In a wafer scrubber, a swinging arm carries a small sponge brush that turns at 300 rpm in pure water. The brush hangs from a weight that must float freely, because that weight alone presses it on the wafer. This part carries and turns the weight. Heights are from the arm's underside, up positive.

- Bearing in the arm: bore 8 mm, inner ring 12 mm across, from +2 to +13. Fitting must not use up its running clearance. Below it the arm's hole is 14 mm wide; the part goes in from above.
- Belt pulley with a clamp hub: 16 mm across and 16 mm long overall, bore 5 mm, underside at +15.
- Weight: bore 8 mm, open at the top, its floor at -26.3 in the lowest position. An M3 screw points inward at -17, its tip 1 mm from the axis.
- The weight rises 4 mm from there, and rests on this part when lowest.
- Peak torque: 0.05 N m.
- Quantity: 240 a year.

The part has to locate a bearing and a pulley, and let a weight slide while turning it. One turned piece of 316 stainless does all of this. It is passivated for the pure water.

The journal is 7.98 mm, so the 8 mm ring slides on with retaining compound and keeps its clearance. An 11 mm collar rests on the inner ring. It is 2 mm thick, which sets the pulley at +15, clear of the standing outer ring. Above it a 5 mm pin, 16 mm long, fills the pulley's bore. Peak torque stresses this thinnest round section to only 2 MPa.

The stem below is 7.9 mm, so it passes the bearing easily and leaves the weight 0.1 mm to slide. It ends at -22, still 0.3 mm off the bore's floor when the weight is fully up.

A milled slot, 3.1 mm wide, takes the M3 screw. Its lower end at -18.5 stops the screw at -17; its upper end leaves 0.1 mm beyond the 4 mm rise. It runs right through, so the screw can enter from either side.

CAD program (OpenSCAD, mm):

```openscad
// Brush spindle.

$fn = 96;

brush_bearing_z = [2, 13];
brush_drop = 22;
brush_stem = 7.9;
brush_float = 4;
brush_key_z = -17;
brush_slot = 3.1;

bearing_d = 7.98;
collar_d = 11;
tip_d = 5;
edge = 0.3;

// A slot through the stem along x; its ends' middles lie at the two heights in ends.
module slot(width, ends, length) {
    hull()
        for (z = ends)
            translate([0, 0, z])
                rotate([0, 90, 0])
                    cylinder(d = width, h = length, center = true);
}

module spindle() {
    low = brush_bearing_z[0];
    high = brush_bearing_z[1];

    rotate_extrude()
        polygon([
            [0, -brush_drop],
            [brush_stem / 2 - edge, -brush_drop],
            [brush_stem / 2, -brush_drop + edge],
            [brush_stem / 2, low - 2],
            [bearing_d / 2, low - 1],
            [bearing_d / 2, high],
            [collar_d / 2 - edge, high],
            [collar_d / 2, high + edge],
            [collar_d / 2, high + 2 - edge],
            [collar_d / 2 - edge, high + 2],
            [tip_d / 2, high + 2],
            [tip_d / 2, high + 18 - edge],
            [tip_d / 2 - edge, high + 18],
            [0, high + 18]
        ]);
}

difference() {
    spindle();

    key_z = brush_key_z + (brush_slot - 3) / 2;
    slot(brush_slot, [key_z, key_z + brush_float], 12);
}
```
